- Seals a terminal box's neck to a motor's iron bracket against coolant mist.
- Datum: middle of the box's front edge; X across, Y rearward.
- Shared seat: X ±58, Y -1 to 52.
- The box lands on metal collars 2 high, which set the gap: radius 6 at (±43, 7) and (±20, 43), radius 7 at (37, 41).
- Opening in the iron: 66 by 23, corners R10, centred at (0, 20), with milled edges.
- Opening in the box: X ±31.5, Y 11.5 to 35, with cast edges. The rear two screws and the earth stud at (37, 41) also come up inside the box, through plain clearance holes; the front two screws stand outside it.
- Eight insulated leads pass through it, between X -30 and 28, up to 8 thick. They must not chafe.
- Laid in place by hand, once for each motor and again after repairs.

Closed-cell nitrile foam follows a painted casting and stands coolant. Cut from sheet on a steel-rule die, it needs hardly any tooling. It is 3 mm thick when free, so the collars stop it at 2, squeezed by a third however hard the screws are pulled.

The outline follows the seat, 116 by 53. The front two collars sit near the corners, where a closed hole would leave only a sliver of foam outside it. There I notch the corners away, and the sealing line runs inside the screws. The rear collars and the earth stud's collar get round holes, with 7 mm of foam between the rear two and the opening. But these holes lead into the box, so what keeps the mist out there is the foam behind them: 3 mm behind the rear two, and 4 mm behind the stud's. That is the narrowest part of the seal, and a gasket torn there must be replaced.

The opening is 61 by 17.5, from Y 12.5 to 30, smaller than the one in the iron and the one in the box. At 64 by 20 it would cover the iron's milled edge only: the box's cast edge would stand 0.5 mm inside the foam at the sides and 1.5 mm at the front, where a lead can chafe on it. So the soft lip stands 1 mm inside the box's edge at the sides and the front, and 1.5 mm inside the iron's at the rear. All round, the leads touch foam before either edge. The outermost lead, at X -30, still clears the foam by 0.5 mm.

The model, in build123d:

```python
"""Neck gasket. Drawn at its free thickness; its opening is smaller than the bracket's and the box's, and keeps the leads off both edges."""

import math
from build123d import *

FLANGE, END_PLATE = 28, 5
CORE_LENGTH = 310
CORE_START = FLANGE + END_PLATE
CORE_END = CORE_START + CORE_LENGTH
REAR_JOINT = CORE_END + END_PLATE
REAR_LENGTH = 100
REAR_FACE = REAR_JOINT + REAR_LENGTH
BOX_HOLE_HALF, BOX_HOLE_FRONT = 31.5, 11.5  # the box's own opening, inside the bracket's at the sides and the front
LIP, REAR_LIP = 1, 1.5  # foam inside the box's edge at the sides and the front, and inside the iron's at the rear
LEAD_HOLE_LENGTH = 23
LEAD_HOLE_STATION = 68
LEAD_HOLE_R = 10
GASKET_FREE = 3
NECK_COLLAR_R = 6
BOX_FRONT = 396
NECK_HALF = 58
NECK_FRONT = -1
NECK_SCREWS = [(-43, 7), (43, 7), (-20, 43), (20, 43)]  # the front two, then the rear two
EARTH_STUD = (37, 41)
EARTH_COLLAR_R = 7
NECK_HOLES = [*[(p, 6, NECK_COLLAR_R) for p in NECK_SCREWS], (EARTH_STUD, 8, EARTH_COLLAR_R)]


def collar_notches(screws, radius):
    """Corner notches that clear the collars round screws given about a gasket's middle."""
    with BuildSketch() as sketch:
        with Locations(*[(x + math.copysign(15 - radius, x), y + math.copysign(15 - radius, y)) for x, y in screws]):
            RectangleRounded(30, 30, radius)
    return sketch.sketch


back = REAR_FACE - BOX_FRONT
middle = (NECK_FRONT + back) / 2
opening_front = BOX_HOLE_FRONT + LIP
opening_back = REAR_JOINT + LEAD_HOLE_STATION + LEAD_HOLE_LENGTH / 2 - REAR_LIP - BOX_FRONT
with BuildPart() as part:
    with BuildSketch():
        with Locations((0, middle)):
            RectangleRounded(2 * NECK_HALF, back - NECK_FRONT, 4)
            add(collar_notches([(x, y - middle) for x, y in NECK_SCREWS[:2]], NECK_COLLAR_R), mode=Mode.SUBTRACT)
        with Locations((0, (opening_front + opening_back) / 2)):
            RectangleRounded(2 * (BOX_HOLE_HALF - LIP), opening_back - opening_front, LEAD_HOLE_R - 2, mode=Mode.SUBTRACT)
        for place, _, collar in NECK_HOLES[2:]:
            with Locations(place):
                Circle(collar, mode=Mode.SUBTRACT)
    extrude(amount=GASKET_FREE)

result = part.part
```
